- Purpose: latch that holds a pump's swinging bed shut and is released by one finger.
- Datum: its 3 mm pivot pin on the bed; x toward the bed's back, y outward (mm).
- Catch: a fixed 3 mm steel pin at (-13.5, 0) when shut. It pulls the latch with up to 25 N along x, and the latch must snap over it by itself as the bed closes.
- The housing ends at x = -24.5; the finger needs a grip beyond it, within x = -40.
- A spring of 0.8 wire hooks over the inner edge about 14 behind the pivot and gives 70 N mm.
- Rest stop: a bed wall along the line (16.8, 5.6) to (20.1, 3.3). Lift stop: a wall corner at (11.5, -2.7), to be met at 15°.
- Release in 10 N or less.
- Indoors, ethanol wipes; 10,000 a year.

A flat outline with a hole and a notch is a blanking job. I take 1.5 mm 301 strip: it resists the wipes, and its hardness suits a hook that snaps over a steel pin.

- The notch's flank leans 10° inward, so the pull draws the hook onto the pin. The notch has at least 0.25 of room round the pin, so it drops home.
- Ahead of the hook a ramp of about 27° rides up the pin as the bed closes.
- Above the notch 2.9 mm of metal remains. Its centre lies 3.3 off the pull: 25 x 3.3 / (1.5 x 2.9²/6) + 25/(1.5 x 2.9) = 45 MPa, far below the strip's yield.
- The finger end reaches x = -34.8. Pushed at 32 mm, the spring alone asks 70/32 = 2.2 N; friction at the loaded hook comes on top.
- The tail's slanted end matches the rest stop. Its inner edge rises 15°, so it lies parallel to x when it meets the lift stop.

The model, in build123d:

```python
"""Lever."""

from build123d import *

RUN = 0.15
PIVOT_D = 3
LEVER_T = 1.5
TAIL = [(20.1, 3.3), (16.8, 5.6)]  # the end that rests on the bed's wall
LEVER = [  # corners about the pivot (x, y, radius): finger tip, ramp, notch (hooked by 10 degrees, so that the load draws it in), eye, tail
    (-34.8, 4.1, 1.2), (-34.8, 1.3, 1.2), (-23, 1.7, 22), (-14.85, -2.4, 0.4), (-15.6, 1.8, 1.5), (-11.2, 1.8, 1),
    (-10.9, -2, 0.4), (-2.8, -2, 0.8), (0, -4.8, 3.4), (2.7, -2.1, 0.8), (19.9, 2.5, 0.4), (*TAIL[0], 0.4), (*TAIL[1], 0.8)]

with BuildPart() as lever:
    with BuildSketch():
        with BuildLine():
            FilletPolyline([p[:2] for p in LEVER], radius=[p[2] for p in LEVER], close=True)
        make_face()
        Circle((PIVOT_D + RUN) / 2, mode=Mode.SUBTRACT)
    extrude(amount=LEVER_T)

result = lever.part
```
